Please design the rail that ties the left and right posts of a welded cabinet frame, at floor and at roof level. There are six in a machine, 120 a year, and all should be the same piece.

The posts' inner faces are 1,180 mm apart and the posts are at least 40 mm wide where the rail meets them. Sheet lies on the rail's upper face: a 2 mm floor pan on the lower three, a 1.5 mm roof on the upper three. The floor pan ends 2 mm short of the posts' inner faces; the roof runs on over the posts' tops, which are level with the rail. The outer faces of the front and rear rails are level with the posts' and carry the cabinet's skins, and foot plates lie flat under the posts and the ends of the lower two of these rails. Each sheet is held to each rail by two M4 x 6 screws, 400 mm to either side of the middle.

The worst load is a fitter who kneels on the floor pan: 1 kN at mid-length, with no more than 2 mm of sag. The finished frame is painted.

With 1,180 mm between the posts and a post face of 40 mm, a square tube of 40 mm, sawn to that length, lands fully on the post and can be welded all round, but for the upper edge of the lower three: the floor pan comes within 2 mm of the post there, and would ride on the bead. On the upper three that bead is ground flush for the roof. So are the beads that the skins and the foot plates cover on the front and rear rails. S235 welds without preparation.

For 1 kN in the middle, taken as simply supported, the moment is 295 N m. A wall of 4 mm gives, with the tube's rounded corners, a section modulus of 5,900 mm³, so the stress is 50 MPa and the sag 1.4 mm. The welded ends make it stiffer than that.

The same wall carries the threads. An M4 x 6 screw reaches 4 mm below the floor pan, which is just the wall's thickness.

Two M4 holes in the upper face, at 400 mm to either side, are all that it needs. As floor and roof use the same spacing, one piece serves all six places. The holes are tapped after welding, when the rails no longer move.

The part in FreeCAD (millimetres):

```python
"""Cross rail."""

import FreeCAD as App
import Part
from FreeCAD import Vector

TUBE = 40
TAPPED_WALL = 4
INSIDE_X = 590
RAIL_SCREW_XS = (-400, 400)


def slab(size, between, r):
    length = between[1] - between[0]
    box = Part.makeBox(length, size, size, Vector(between[0], -size / 2, -size / 2))
    return box.makeFillet(r, [e for e in box.Edges if e.BoundBox.XLength > length / 2])


def holes(d, between, points):
    return [Part.makeCylinder(d / 2, between[1] - between[0], Vector(x, y, between[0])) for x, y in points]


def tube(size, between, wall):
    return slab(size, between, wall + 1).cut(slab(size - 2 * wall, between, 1))


def make_cross_rail():
    rail = tube(TUBE, (-INSIDE_X, INSIDE_X), TAPPED_WALL)
    return rail.cut(holes(4, (0, TUBE), [(x, 0) for x in RAIL_SCREW_XS]))


result = make_cross_rail()
Part.show(result)
```
